This cap closes a separating funnel in which pumped gas mixes water and solvent; it is pulled off by hand many times a day and seals with an O-ring 42 × 2.5 in a ground neck 42 mm long, 45.8 mm across at its foot and 50 mm at its top. From the neck's foot, on the axis, a nut M33 × 1.5 screws in from below to close a gas chamber, and has a 6.5 mm eye 10.5 mm below the foot for a 6 mm dip tube. Four tube fittings with M6 × 10 studs and 10 mm hexagons belong to it: gas feed and return point up, 9 mm before and behind the axis, the feed leading to a fitting inside that holds the dip tube, the return drawing from the chamber's top; rinse water enters the chamber from the right, at 45° from above. Pressure may reach about 70 mbar; 720 a year.

Solvent, vapour and a ground-glass taper point to PTFE, turned from rod. Knob and stopper are one piece, so twisting the 38 mm knob frees the taper directly.

The O-ring groove lies 6 mm above the foot, where the neck is 46.4 mm across. Its 42 mm floor leaves 2.2 mm for the 2.5 mm cord, a squeeze of 12 %.

The chamber is 31.5 mm across and 46 mm deep, threaded for the lowest 15 mm. The return passage leaves through its roof, as far from the liquid as possible. The dip tube's port leans 4.5°: it starts beside the axis, where the feed passage can reach it, and still aims the tube through the central eye.

A 45° cone under the knob carries the rinse port square to its surface. The two slanted ports get 12 mm spot faces, so their hexagons sit flat. Ports and passages are drilled in a jig.

The part in CadQuery (millimetres):

```python
"""Stopper. Ground-joint taper 50/42. The front passage feeds the dip tube; the rear one draws the gas from the top of the chamber, where the rinse water comes in too."""

import math

import cadquery as cq

M6 = (6, 1)
M33_FINE = (33, 1.5)
BREAK = 0.5
JOINT_D, JOINT_L, JOINT_TAPER, JOINT_TOP = 50, 42, 1 / 10, 641
STOPPER_Z, STOPPER_H, WAIST_D, WAIST_TOP, COLLAR_D, COLLAR_TOP = JOINT_TOP - JOINT_L, 93, 38, 48, 42, 50
KNOB_STEM_D, KNOB_D, KNOB_FROM, KNOB_CONE, KNOB_R = 23, 38, 74, 9, 4
COLLAR_CONE = (COLLAR_D - KNOB_STEM_D) / 2  # at 45 degrees
CHAMBER_D, CHAMBER_H, CHAMBER_THREAD = M33_FINE[0] - M33_FINE[1], 46, 15
NECK_RING_D, NECK_RING_CORD, NECK_RING_AT, NECK_RING_W = 42, 2.5, 6, 3.15  # squeezed 12 %, this O-ring seals the neck and holds the cap down
NIPPLE_IN = 10
NIPPLE_THREAD, SPOT_D, SPOT_DEEP = NIPPLE_IN + 2, 12, 1  # the ports and their spot faces
GAS_PORT_Y, GAS_PORT_DRILLED, RETURN_Y, RETURN_D, PASSAGE_TOP = 9, 16, 7, 4, 79
SPOUT_WAY, SPOUT_HOLE = cq.Vector(1, 0, 1).normalized(), 15
SPOUT_AT = cq.Vector((COLLAR_D - COLLAR_CONE) / 2, 0, COLLAR_TOP + COLLAR_CONE / 2) - SPOUT_WAY * SPOT_DEEP
SPRAY_H = 12
SPRAY_FLOOR = 3
DIP_LEAN = math.radians(4.5)
DIP_WAY, DIP_EYE = cq.Vector(0, math.sin(DIP_LEAN), -math.cos(DIP_LEAN)), cq.Vector(0, 0, SPRAY_FLOOR / 2 - SPRAY_H)
DIP_AT = DIP_EYE + DIP_WAY * ((CHAMBER_H - DIP_EYE.z) / DIP_WAY.z - SPOT_DEEP)
FEED_L, FEED_POINT = (DIP_AT.z - PASSAGE_TOP) / DIP_WAY.z, 1.5  # ends in the point of its drill


def bore(places, d, depth):
    """A flat-bottomed hole, down from the given locations."""
    return places.circle(d / 2).extrude(-depth)


def facing(at, way):
    """The workplane whose z axis points that way."""
    return cq.Workplane(cq.Plane(origin=at, normal=way))


def joint_r(z):
    return (JOINT_D - (JOINT_TOP - z) * JOINT_TAPER) / 2


collar, stem, knob, chamber = COLLAR_D / 2, KNOB_STEM_D / 2, KNOB_D / 2, CHAMBER_D / 2
stopper = (
    cq.Workplane("XZ")
    .polyline([
        (chamber, 0), (joint_r(STOPPER_Z) - BREAK, 0), (joint_r(STOPPER_Z + BREAK), BREAK),
        (JOINT_D / 2, JOINT_L), (WAIST_D / 2, JOINT_L), (WAIST_D / 2, WAIST_TOP),
        (collar, WAIST_TOP), (collar, COLLAR_TOP), (stem, COLLAR_TOP + COLLAR_CONE),
        (stem, KNOB_FROM), (knob, KNOB_FROM + KNOB_CONE), (knob, STOPPER_H),
        (0, STOPPER_H), (0, CHAMBER_H), (chamber, CHAMBER_H),
    ])
    .close()
    .revolve(360, (0, 0, 0), (0, 1, 0))
    .edges(">Z")
    .fillet(KNOB_R)
)

neck_groove = (
    cq.Workplane("XY", origin=(0, 0, NECK_RING_AT - NECK_RING_W / 2))
    .circle(NECK_RING_D / 2 + 2 * NECK_RING_CORD)
    .circle(NECK_RING_D / 2)
    .extrude(NECK_RING_W)
)
stopper = stopper.cut(neck_groove)
stopper = stopper.cut(cq.Workplane("XY").circle(M33_FINE[0] / 2).extrude(CHAMBER_THREAD))

for s in (-1, 1):
    port = cq.Workplane("XY", origin=(0, s * GAS_PORT_Y, STOPPER_H))
    stopper = stopper.cut(bore(port, M6[0], NIPPLE_THREAD))
    stopper = stopper.cut(bore(port, M6[0] - M6[1], GAS_PORT_DRILLED))

gas_return = cq.Workplane("XY", origin=(0, RETURN_Y, PASSAGE_TOP))
stopper = stopper.cut(bore(gas_return, RETURN_D, PASSAGE_TOP - CHAMBER_H))

dip = facing(DIP_AT, DIP_WAY)
drill_point = cq.Solid.makeCone(
    (M6[0] - M6[1]) / 2, 0, FEED_POINT, pnt=DIP_AT - DIP_WAY * FEED_L, dir=DIP_WAY * -1
)
stopper = (
    stopper
    .cut(dip.circle(SPOT_D / 2).extrude(2 * SPOT_DEEP))
    .cut(bore(dip, M6[0], NIPPLE_THREAD))
    .cut(bore(dip, M6[0] - M6[1], FEED_L))
    .cut(cq.Workplane(obj=drill_point))
)

spout = facing(SPOUT_AT, SPOUT_WAY)
stopper = (
    stopper
    .cut(spout.circle(SPOT_D / 2).extrude(2 * SPOT_DEEP))
    .cut(bore(spout, M6[0], SPOUT_HOLE))
)

result = stopper
```
